A stick-slip rotation stage needs its driven shaft: two piezo stacks twist it to and fro by hundredths of a degree, and a clamped platter follows. Play of even a micron is too much.

Measure z forward from the two ledges that carry the part, in a titanium pocket 24 mm across, 22 mm wide and 4.2 mm deep. The ledges start 5.3 mm above and below the axis. M1.6 screws come through them 7 mm from the axis and reach 2.3 mm in. Leave room in front for 0.55 mm wire.

The platter is clamped on in two halves. Its seats have a 7 mm bore from z 4.7 to 9.2, with a race 7.7 mm across and 2.24 mm wide at z 6.8. It slips at up to 56 N mm and carries 2.5 N at z 24. Light needs 5 mm along the axis.

Stacks are 3 x 3 x 6 mm with 0.8 mm caps, and need at least 10 MPa of standing compression from M2 x 2.5 set screws. Cold, vacuum, 300 a year.

No bearing is free of play at this scale, so shaft, springs and frame are one piece of titanium grade 5. It is turned and bored, the journal is ground and hard-coated, as bare titanium would gall under the platter, and the windows are cut by wire erosion.

Four leaf spokes, 0.8 mm thick, join a 9 mm hub to the frame. They centre the shaft, carry the tilt and spring back. Two arms reach out on opposite sides, so the stacks push as a pure couple 6.5 mm from the axis. Any closer and they would soon meet the hub. Each arm ends in a hinge 0.4 mm thick and a shoe, which keep the twist out of the ceramic. The M2 threads run through 2.6 mm of frame; 120 N on 9 mm² gives 13 MPa.

The frame is 3.5 mm thick and leaves 0.7 mm for wire. Its corners lie on 23.95 mm and centre it in the pocket. A 6 mm bore leaves the journal a 0.5 mm wall. The collar, 7.5 x 2.2 mm, has 0.04 mm of end play in the race.

CAD program (CadQuery, mm):

```python
"""Shaft. The origin lies on the axis in the middle of the platter's disc, 8.15 mm in front of the ledges; z runs forward."""

import cadquery as cq
from math import radians, tan

HEIGHT = 30
M16 = 1.6
M2 = 2
LEDGE_DEPTH = 4.2
FRAME_SCREW_Y = 7
PLATE_T = 1.5
BORE_D, JOURNAL_D = 6, 7
COLLAR_D, COLLAR_W, COLLAR_EDGE = 7.5, 2.2, 0.1     # runs in the platter's race, between the journal's two lands
COLLAR_Z = -1.35
STEM_D, SHOULDER_GAP = 8.5, 0.05            # a half that is laid on the shoulder finds the collar
FRAME_D, FRAME_W, FRAME_H, FRAME_T = 23.95, 21.6, 19, 3.5       # its corners fit the pocket
HUB_D, HUB_GAP = 9, 1
WINDOW_W, SLIT, SLIT_R = 17, 0.5, 0.2
SPOKE_T, SPOKE_R, SPOKE_ANGLE = 0.8, 9, 28  # the angle counts from upright; 530 MPa under the preload
ARM_Y, ARM_W, ARM_L = 1.7, 2.6, 7.2
ARM_X = 2.8                                 # the arm's root fills the room from the spoke's slit to the hub's side
HINGE_W, HINGE_L, SHOE_T = 0.4, 0.8, 0.7    # a hinge between arm and shoe keeps the twist out of the stack
STACK_W, STACK_L, STACK_X = 3, 6, 6.5
BOND, CAP_T = 0.02, 0.8
TAKE_UP = 0.25
STACK_Y = HINGE_L - ARM_Y + SHOE_T + BOND + STACK_L / 2
CAP_Y = STACK_Y + STACK_L / 2 + BOND
ABUTMENT_Y = CAP_Y + CAP_T + TAKE_UP
PLATTER_T, PLATTER_GAP = 2.1, 1.4
SEAT_L = 4.5
PLATTER_Z = PLATTER_GAP + PLATTER_T / 2
FRAME_Z = FRAME_T / 2 - LEDGE_DEPTH - PLATE_T - PLATTER_Z       # the frame's middle, from the shaft's origin
SHOULDER_Z = PLATTER_T / 2 - SEAT_L - SHOULDER_GAP
FRAME_HOLES = [(0, FRAME_SCREW_Y), (0, -FRAME_SCREW_Y)]


def sectors(y, width):
    """Above and below the axis: from this height and width outward, with flanks parallel to the spokes."""
    spread = width / 2 + HEIGHT * tan(radians(SPOKE_ANGLE))
    above = [(-width / 2, y), (width / 2, y), (spread, y + HEIGHT), (-spread, y + HEIGHT), (-width / 2, y)]
    return [above, [(-px, -py) for px, py in above]]


def frame_windows():
    """What is cut away round hub, spokes, arms, hinges and shoes."""
    windows = cq.Sketch().rect(WINDOW_W, 2 * ABUTMENT_Y).vertices().chamfer(SLIT).reset()
    for sector in sectors(SLIT, SLIT):
        windows = windows.polygon(sector, mode="s")
    windows = windows.circle(HUB_D / 2 + HUB_GAP)
    for x, y, width, height in (
        ((ARM_X + ARM_L) / 2, ARM_Y + ARM_W / 2, ARM_L - ARM_X, ARM_W),
        ((ARM_X + HUB_D / 2) / 2, ARM_Y / 2, HUB_D / 2 - ARM_X, ARM_Y),
        (STACK_X, ARM_Y - HINGE_L / 2, HINGE_W, HINGE_L),
        (STACK_X, ARM_Y - HINGE_L - SHOE_T / 2, STACK_W + 2 * SLIT_R, SHOE_T),
    ):
        windows = windows.push([(x, y), (-x, -y)]).rect(width, height, mode="s").reset()
    for angle in (-SPOKE_ANGLE, SPOKE_ANGLE):
        windows = (
            windows
            .rect(SPOKE_T + 2 * SLIT, 2 * SPOKE_R, angle=angle)
            .rect(SPOKE_T, 2 * SPOKE_R, angle=angle, mode="s")
        )
    return (
        windows
        .circle(HUB_D / 2, mode="s")
        .clean()
        .reset()
        .vertices()
        .filter(lambda v: abs(v.Center().y) > SLIT_R / 2)
        .fillet(SLIT_R)     # the root's side runs smoothly into the hub
        .reset()
    )


frame_plane = cq.Workplane("XY", origin=(0, 0, FRAME_Z))
frame = (
    frame_plane.box(FRAME_W, FRAME_H, FRAME_T)
    .intersect(frame_plane.cylinder(FRAME_T, FRAME_D / 2))
    .cut(frame_plane.placeSketch(frame_windows()).extrude(FRAME_T, both=True))
)
stem = frame_plane.circle(STEM_D / 2).extrude(SHOULDER_Z - FRAME_Z)
journal = frame_plane.circle(JOURNAL_D / 2).extrude(PLATTER_T / 2 - FRAME_Z)
collar = (
    cq.Workplane("XY", origin=(0, 0, COLLAR_Z))
    .cylinder(COLLAR_W, COLLAR_D / 2)
    .edges("%CIRCLE")
    .chamfer(COLLAR_EDGE)
)
screw_hole = (
    cq.Workplane("XZ", origin=(STACK_X, -FRAME_H / 2, FRAME_Z))
    .circle(M2 / 2)
    .extrude(-(FRAME_H / 2 - CAP_Y))
)

shaft = (
    frame.union(stem).union(journal).union(collar)
    .copyWorkplane(cq.Workplane("XY", origin=(0, 0, PLATTER_T / 2)))
    .pushPoints([(0, 0)])
    .hole(BORE_D)
    .pushPoints(FRAME_HOLES)
    .hole(M16)
    .cut(screw_hole)
    .cut(screw_hole.rotate((0, 0, 0), (0, 0, 1), 180))
)

result = shaft
```
